A small frame with two ball-throwing wheels swings 15 degrees each way about an upright axis. This piece closes it at the top and is its upper bearing. Positions are (forward, left) from the swing axis.

- Bearing: a fixed brass pin of 5 mm diameter on the axis. Each throw loads it with about 5 N.
- Side walls: 3 mm sheet (up to 3.15), mid-planes 23.5 to each side. Each has two 7 mm tabs at ±15 forward, with an M3 screw at 0 from above.
- The machine's fixed roof is 6.2 above the side walls' top edges. Screw heads, 2.4 high, must pass under it.
- The machine's body ends 31.5 behind the axis.
- A wheel motor's flat three-core lead, 1.1 mm thick, comes up near (-20, 10), then crosses on top to the centre line, where it must be held against pulling.
- 2,000 a year, indoors.

The height is the tight limit. With 3 mm sheet and 2.4 mm screw heads, 0.8 of the 6.2 mm is left for clearance. Laser-cut acrylic of that thickness is stiff enough for 5 N at the pin.

The pin runs directly in a 5.25 mm hole. It turns only 30 degrees, slowly, so a separate bush would add a part for little.

The plate is 54 wide and reaches 22.5 behind the axis. At full swing its corner lies at most 22.5 cos 15° + 27 sin 15° = 28.7 mm back, 2.8 clear of the body. The tab slots, 7.2 x 3.2, keep 1.9 mm of sheet outside them.

The lead rises through a rounded notch in the rear edge, 10 wide and 10 deep. A slot of 2.4 x 3.5 on the centre line, 3.6 mm in from that edge, takes a cable tie. Held there, the lead bends evenly to either side as the frame swings.

CAD program (build123d, mm):

```python
"""Head roof."""

from collections import namedtuple
from build123d import *

SHEET = 3  # extruded acrylic to ISO 7823-2: 2.85 to 3.15
PLAY = 0.2  # tabs in slots
M3_HOLE = 3.2
REACH = 9  # of an M3 x 12 past one sheet
HEAD_REACH = 7  # the head takes M3 x 10, whose slots leave a sound web round the motor
INNER = 22  # half of the ball channel
TIE_SPAN = 6
Plate = namedtuple("Plate", "x z angle length tabs screws sheet reach", defaults=[SHEET, REACH])  # start of the middle line; tabs (place, width) and screws along it
HEAD_REAR, HEAD_FRONT = -24.5, 25
HEAD_TABS, HEAD_TAB_W = (-15, 15), 7
HEAD_PLATE_HALF, HEAD_PLATE_REAR = 27, -22.5
LEAD_NOTCH_Y, LEAD_NOTCH = 11, (10, 10)  # a motor's lead passes the head's floor or roof here
TIE_SLOT = (2.4, 3.5)
HEAD_TIE_X = HEAD_PLATE_REAR + TIE_SPAN / 2 - TIE_SLOT[0] / 2
POST_JOURNAL = 5
HEAD_SIDE = Plate(HEAD_REAR, 0, 0, HEAD_FRONT - HEAD_REAR, [(x - HEAD_REAR, HEAD_TAB_W) for x in HEAD_TABS], [-HEAD_REAR], reach=HEAD_REACH)


def mortises(plates):
    """The slots and screw holes that these plates, here the two side walls, need in the plate that takes their tabs."""
    with BuildSketch() as cuts:
        for plate in plates:
            line = Pos(plate.x, plate.z) * Rot(0, 0, plate.angle)
            for place, width in plate.tabs:
                with Locations(line * Pos(place, 0)):
                    Rectangle(width + PLAY, plate.sheet + PLAY)
            for place in plate.screws:
                with Locations(line * Pos(place, 0)):
                    Circle(M3_HOLE / 2)
    return cuts.sketch


def head_plate_outline(lead_side):
    with BuildSketch() as outline:
        with Locations((HEAD_PLATE_REAR, 0)):
            RectangleRounded(HEAD_FRONT - HEAD_PLATE_REAR, 2 * HEAD_PLATE_HALF, 2, align=(Align.MIN, Align.CENTER))
        add(mortises([HEAD_SIDE._replace(z=side * (INNER + SHEET / 2)) for side in (-1, 1)]), mode=Mode.SUBTRACT)
        with Locations((HEAD_PLATE_REAR, lead_side * LEAD_NOTCH_Y)):
            RectangleRounded(2 * LEAD_NOTCH[0], LEAD_NOTCH[1], 2, mode=Mode.SUBTRACT)  # a motor's lead
        with Locations((HEAD_TIE_X + TIE_SPAN / 2, 0)):
            Rectangle(*TIE_SLOT, mode=Mode.SUBTRACT)  # and its tie
    return outline.sketch


with BuildPart() as roof:
    with BuildSketch():
        add(head_plate_outline(1))
        Circle((POST_JOURNAL + 0.25) / 2, mode=Mode.SUBTRACT)
    extrude(amount=SHEET)

result = roof.part
```
